A drone's water tank is emptied by pumps at 20 litres a minute. Air must get in as the water leaves, or the tank will suck itself flat. The tank's second, smaller neck needs a closure that also lets this air in.

- Neck: 46 mm outside, mouth 32 mm, standing 17 mm above the tank's flat top.
- Thread on it: a ridge of 6 mm pitch, 52 mm over the crest, one and a half turns from 13 to 4 mm below the rim. Moulded, ±1.5%.
- Seal: a flat ring, 31 mm inside, 53 mm outside and 4 mm thick, closing to 3.4 mm.
- Air valve: a rubber umbrella with a 20 mm flap inside the tank and a 3 mm stem for a 5 mm wall.
- Removed by hand; outdoors; 100 a year.

The air path decides the roof. It is 5 mm thick to suit the valve's stem, which sits in a 3 mm hole at the centre. Six 2.5 mm holes on a 12 mm circle lie under the 20 mm flap, which is clear of the seal's 31 mm bore. Their area is 29 mm², so 20 L/min of air passes at about 11 m/s, which costs only a few millibar.

The body is turned from HDPE, and the vent and flutes are machined afterwards. That avoids a threaded mould for 100 pieces.

The thread has 0.5 mm of play a side, more than the neck's 1.5% (0.4 mm). Above it a relief of 53.4 mm holds the sealing ring.

Outside it is 66 mm across and 24 mm high, so its skirt ends 1.4 mm above the tank. It has six shallow flutes for the fingers. The wall is 6.3 mm, or 4.3 behind the flutes.

CAD program (CadQuery, mm):

```python
"""Small cap."""

from math import radians, tan
import cadquery as cq

GASKET_T = 3.4
SMALL_NECK = 52
SMALL_CAP = (66, 24, 5, 4)
NECK_PITCH, NECK_TURNS, NECK_CREST, NECK_FLANK, NECK_SLACK, NECK_START, NECK_RELIEF = 6, 1.5, 1.5, 15, 0.8, -13, 9  # coarse threads, moulded with the necks
NECK_CORE, NECK_PLAY = 46, 0.5  # the caps' play a side takes up the tank's 1.5%
VENT_STEM = 3
VENT_D = 2.5
VENT_PCD = 12
VENT_HOLES = 6
CAP_FLUTES = 6
FLUTE_D = 30
FLUTE_BITE = 2
FLUTE_DEEP = 14


def cap_bore(neck, roof, rim):
    """From the rim to the relief behind the thread, as (radius, z)."""
    core, root = NECK_CORE / 2 + NECK_PLAY, neck / 2 + NECK_PLAY
    return [(core + 1, rim), (core, rim + 1), (core, GASKET_T - NECK_RELIEF), (root + 0.2, GASKET_T - NECK_RELIEF), (root + 0.2, roof)]


def cap_groove(neck):
    """The cap's groove from a height upward, in half turns; it bears on the ridge's lower flank."""
    start, turns = NECK_START - NECK_PITCH, NECK_TURNS + 1
    inner, outer = NECK_CORE / 2 - 0.5, neck / 2 + NECK_PLAY
    half = [(r, NECK_CREST / 2 + (neck / 2 - r) * tan(radians(NECK_FLANK))) for r in (inner, outer)]
    section = [*[(r, -z - NECK_SLACK / 20) for r, z in half], *[(r, z + NECK_SLACK) for r, z in reversed(half)]]
    helix = cq.Wire.makeHelix(NECK_PITCH, NECK_PITCH / 2, neck / 2)
    piece = cq.Workplane("XZ").polyline(section).close().sweep(helix, isFrenet=True)
    return piece.newObject([
        piece.val().moved(cq.Location((0, 0, start + k * NECK_PITCH / 2), (0, 0, 1), 180 * k))
        for k in range(round(2 * turns))
    ])


def cap_blank(neck, size):
    """From the neck's rim at z = 0; the gasket lies between rim and roof, in the thread's relief."""
    d, height, roof, rounding = size
    top, rim = GASKET_T + roof, GASKET_T + roof - height
    return (
        cq.Workplane("XZ")
        .polyline([(0, top), (d / 2, top), (d / 2, rim + 1), (d / 2 - 1, rim), *cap_bore(neck, GASKET_T, rim), (0, GASKET_T)])
        .close()
        .revolve(360, (0, 0, 0), (0, 1, 0))
        .faces(">Z").edges().fillet(rounding)
        .cut(cap_groove(neck))
        .faces(">Z").workplane()
        .polarArray((d + FLUTE_D) / 2 - FLUTE_BITE, 0, 360, CAP_FLUTES)
        .circle(FLUTE_D / 2)
        .cutBlind(-FLUTE_DEEP)
    )


result = (
    cap_blank(SMALL_NECK, SMALL_CAP)
    .faces(">Z").workplane()
    .hole(VENT_STEM)
    .faces(">Z").workplane()
    .polarArray(VENT_PCD / 2, 0, 360, VENT_HOLES)
    .hole(VENT_D)
)
```
